Design the rack on which a drill press's table is cranked up and down. It stands upright against a round column of 30 mm radius and must travel round it with the table.

Both ends are trapped in ring-shaped recesses round the column, whose floors are 316 mm apart. Each recess has an outer radius of 32 mm at its floor and 33.5 mm at its mouth, 2.5 mm away. Between them the table bracket guides the rack in a groove 16.4 mm wide, whose floor is 39 mm from the column's axis.

The lift gear has 17 teeth of normal module 1.5, 20° pressure angle and a left-hand helix of 4.7°, and is 16 mm wide. Its horizontal axis is 49.8 mm from the column's axis and moves from 33 to 273 mm above the lower floor.

Table, bracket, vise and work weigh 22 kg; a clamp takes the drilling thrust. Grit and oil reach the teeth. Quantity: 10,000 a year.

A flat bar has to stand on a round column and end in two narrow rings. I saw it from bright C45 bar, 16 x 10 mm, whose front is milled and whose back is ground until it is 8.5 mm thick. That leaves 0.2 mm of play on each side of the groove and 0.5 mm outside the tooth tips. At 315.5 mm long it has 0.5 mm of end play, so it can go round.

Each end slopes down to 0.8 mm over 12 mm. The tip's corners then lie at 31.8 mm radius, inside the 32 mm recess; a 1 mm tip would already touch. The slope also keeps the bar clear of the recess's mouth.

The teeth are cut at 4.7° to match the gear, with their pitch line 7 mm from the back. They run past both ends of the gear's travel. The load is 22 x 9.81 = 216 N. Even at one tooth's tip it gives 216 x 3.4 / 35 = 21 MPa at the root. Wear by grit matters more, so the rack is hardened and tempered, then straightened. Its back is ground to slide on the column.

CAD program (CadQuery, mm):

```python
"""Rack. Its back lies on y = 0 and its slanted teeth point to -y."""

from math import cos, pi, radians, sin, tan
import cadquery as cq

MODULE, PRESSURE_ANGLE = 1.5, 20  # normal module in mm, angle in degrees
PAD_Z = 42
FLANGE_H = 42
RACK_SEAT = 2.5
COLLAR_Z = 395
RACK_Z = PAD_Z + FLANGE_H - RACK_SEAT
RACK_W, RACK_T, RACK_EDGE, RACK_BEVEL, RACK_TIP = 16, 8.5, 1.5, 12, 0.8
RACK_L = COLLAR_Z + RACK_SEAT - RACK_Z - 0.5
RACK_TEETH = range(-34, 21)  # the gaps, counted from the one at RACK_MESH
BRACKET_Z = 235
LIFT_HELIX = 4.7
LIFT_GEAR_H = 30.5
LIFT_PITCH = pi * MODULE / cos(radians(LIFT_HELIX))
RACK_MESH = BRACKET_Z + LIFT_GEAR_H - RACK_Z + LIFT_PITCH / 4


def tooth_gap(line, middle, pitch, backlash=0.1):
    """One gap between the rack's teeth, as (out, along) points about its pitch line."""
    slope, half = tan(radians(PRESSURE_ANGLE)), (pitch / 2 + backlash) / 2
    floor, mouth = -1.25 * MODULE, 1.1 * MODULE
    return [(line + out, middle + side * (half + out * slope)) for out, side in ((floor, -1), (mouth, -1), (mouth, 1), (floor, 1))]


rack = (
    cq.Workplane("XY", origin=(0, -RACK_T, 0))
    .box(RACK_W, RACK_T, RACK_L, centered=(True, False, False))
    .edges("|Z and <Y")
    .chamfer(RACK_EDGE)
)
side = [(0, 0), (0, RACK_L), (-RACK_TIP, RACK_L), (-RACK_T, RACK_L - RACK_BEVEL), (-RACK_T, RACK_BEVEL), (-RACK_TIP, 0)]
rack = rack.intersect(cq.Workplane("YZ").polyline(side).close().extrude(RACK_W / 2, both=True))

slant = cq.Plane((0, 0, RACK_MESH), (0, -1, 0), (-cos(radians(LIFT_HELIX)), 0, sin(radians(LIFT_HELIX))))
gaps = cq.Workplane(slant)
for k in RACK_TEETH:
    gaps = gaps.polyline(tooth_gap(RACK_T - MODULE, k * pi * MODULE, pi * MODULE)).close()
rack = rack.cut(gaps.extrude(2 * RACK_W, both=True))

result = rack
```
